A machine frame is bolted down onto a stand of steel tube, 80 mm wide, 40 mm high, with 3 mm walls. The bolts come from below, and tightening them must not squash the tube. Design the part that prevents this; it goes in after the stand has been welded and painted.

Take the tube's underside as datum. The lower wall has an 18 mm hole and the upper wall, whose inner face is at 37 mm, a 9 mm hole in line with it. The bolt is an M8x50 socket-head screw with a 13 mm head, and it must stand 10 mm out of the tube's top to fill its nut in the frame. Count on 10 kN of bolt pull, indoors, with dust and now and then a damp floor. There are ten bolts in a machine and five machines a year, so 50 parts.

If the head pulled on the lower wall through a wide washer, 10 kN would bend both 3 mm walls toward each other and the bolt would never stay tight. So the pull should bypass the lower wall. A sleeve goes up through the 18 mm hole and bears on the inside of the upper wall, which is then simply clamped against the frame.

Its length is 37 mm. That brings its lower end level with the tube's underside, and the 50 mm screw then stands out 10 mm on top.

The outside is 16 mm: wider than the 13 mm head, with 1 mm of room all round in the hole. The bore is 9 mm, the usual clearance for M8. The section of 137 mm² carries 73 MPa, and the 69 mm² under the head 145 MPa, both below the 235 MPa yield of S235. Precision tube comes in this section, so I only saw it to length, tumble off the burrs and zinc-plate it against rust.

CAD program (build123d, mm):

```python
"""Frame sleeve."""

from build123d import *

TUBE_H = 40
TUBE_WALL = 3
SLEEVE_D, SLEEVE_BORE, SLEEVE_L = 16, 9, TUBE_H - TUBE_WALL
UP = (0, 0, 1)
CUT = Mode.SUBTRACT
BASE = (Align.CENTER, Align.CENTER, Align.MIN)


def facing(origin, z_dir, x_dir=None):
    return Location(Plane(origin, x_dir=x_dir, z_dir=z_dir))


def rod(d, span, at=(0, 0, 0), way=UP, mode=Mode.ADD):
    with Locations(facing(at, way) * Pos(0, 0, span[0])):
        Cylinder(d / 2, span[1] - span[0], align=BASE, mode=mode)


outside = SLEEVE_D
inside = SLEEVE_BORE
length = SLEEVE_L

with BuildPart() as part:
    rod(outside, (0, length))
    rod(inside, (0, length), mode=CUT)

result = part.part
```
